Two crosswise feet let a 77 kg motor stand on a machine bed, so 3,000 are made a year. Each is held to the motor's underside by two M8 screws put in from below, 53 mm either side of the shaft's centre plane, and to the bed by M12 bolts that must be tightened from above, beside a motor body 224 mm wide. Each foot takes half of a 280 N m torque about the shaft. Belt pull lifts the rear one with a further 0.9 kN. The bed is flat, so nothing may stand out underneath.

This is a flat bar with holes, so it is laser cut from S235 plate, and the holes are drilled and countersunk in a jig.

The bed bolts stand 254 mm apart. At 127 mm from the centre, a 24 mm washer clears the motor's side by 3 mm. The holes are 14 mm and the foot is 278 mm long. The M8 heads sink 1 mm below the surface.

The worst bolt pulls 140/0.254 + 892/2 = 1.0 kN, 74 mm from the motor's screw, which makes 74 N m. The weak section is at the countersink, 19.9 mm across its mouth. Taking that as cut right through a bar 36 × 12 mm leaves 16.1 × 12²/6 = 386 mm³ and 191 MPa, below the yield of 235. A 10 mm plate would reach 275 MPa by the same sum.

The part in build123d (millimetres):

```python
"""Foot."""

import math
from collections import namedtuple
from build123d import *

CAST_R = 2
SLOT_AT = 53
FOOT_L, FOOT_W, FOOT_T, FOOT_PITCH, FOOT_HOLE_D = 278, 36, 12, 254, 14
PITCH = {3: 0.5, 4: 0.7, 5: 0.8, 6: 1, 8: 1.25, 12: 1.75, 16: 1.5, 32: 1.5}
CLEAR = {3: 3.4, 4: 4.5, 5: 5.5, 6: 6.6, 8: 9}
CUT = Mode.SUBTRACT


def tan(degrees):
    return math.tan(math.radians(degrees))


def both_ways(v, mid=0):
    return mid - v, mid + v


def polygon(points, mode=Mode.ADD):
    points = list(points)
    turning = sum(a[0] * b[1] - a[1] * b[0] for a, b in zip(points, points[1:] + points[:1]))
    Polygon(*(points if turning > 0 else points[::-1]), align=None, mode=mode)


def spin(profile, mode=Mode.ADD, rounded=()):
    """rounded: the numbers of the corners that get the foundry's radius."""
    with BuildSketch(Plane.XZ) as section:
        polygon(profile)
        for k in rounded:
            fillet(section.vertices().sort_by_distance(profile[k])[0], CAST_R)
    revolve(section.sketch, Axis.Z, mode=mode)


Holes = namedtuple("Holes", "plane points kind d depth mouth", defaults=[0])


def drill_size(holes):
    """Diameter and full depth of the drill: a tap drill goes three pitches past the thread."""
    if holes.kind == "tap":
        return round(holes.d - PITCH[holes.d] + 0.01, 1), holes.depth + 3 * PITCH[holes.d]
    return holes.d, holes.depth


def bore_holes(*sets):
    for holes in sets:
        d, depth = drill_size(holes)
        r, point = holes.d / 2, 0 if holes.kind == "flat" else d / 2 / tan(59)
        mouth = [(holes.mouth / 2, 0), (r, r - holes.mouth / 2)] if holes.mouth else [(r, 0)]
        thread = [(r, -holes.depth), (d / 2, -holes.depth)] if holes.kind == "tap" else []
        with BuildPart(mode=Mode.PRIVATE) as tool:
            spin([(0, 0), *mouth, *thread, (d / 2, -depth), (0, -depth - point)])
        with Locations(*on(holes.plane, holes.points)):
            add(tool.part, mode=CUT)


def on(plane, points):
    return [plane.location * Pos(x, y) for x, y in points]


def facing_rear(z):
    return Plane((0, 0, z), x_dir=(-1, 0, 0), z_dir=(0, 0, -1))


FOOT_SCREWS, FOOT_BOLTS = ([(u, 0) for u in both_ways(half)] for half in (SLOT_AT, FOOT_PITCH / 2))
FOOT_HOLES = [Holes(facing_rear(0), FOOT_SCREWS, "sink", CLEAR[8], FOOT_T + 1, 19.9), Holes(facing_rear(0), FOOT_BOLTS, "drill", FOOT_HOLE_D, FOOT_T + 1)]

with BuildPart() as foot:
    with BuildSketch():
        RectangleRounded(FOOT_L, FOOT_W, 1.5)
    extrude(amount=FOOT_T)
    bore_holes(*FOOT_HOLES)

result = foot.part
```
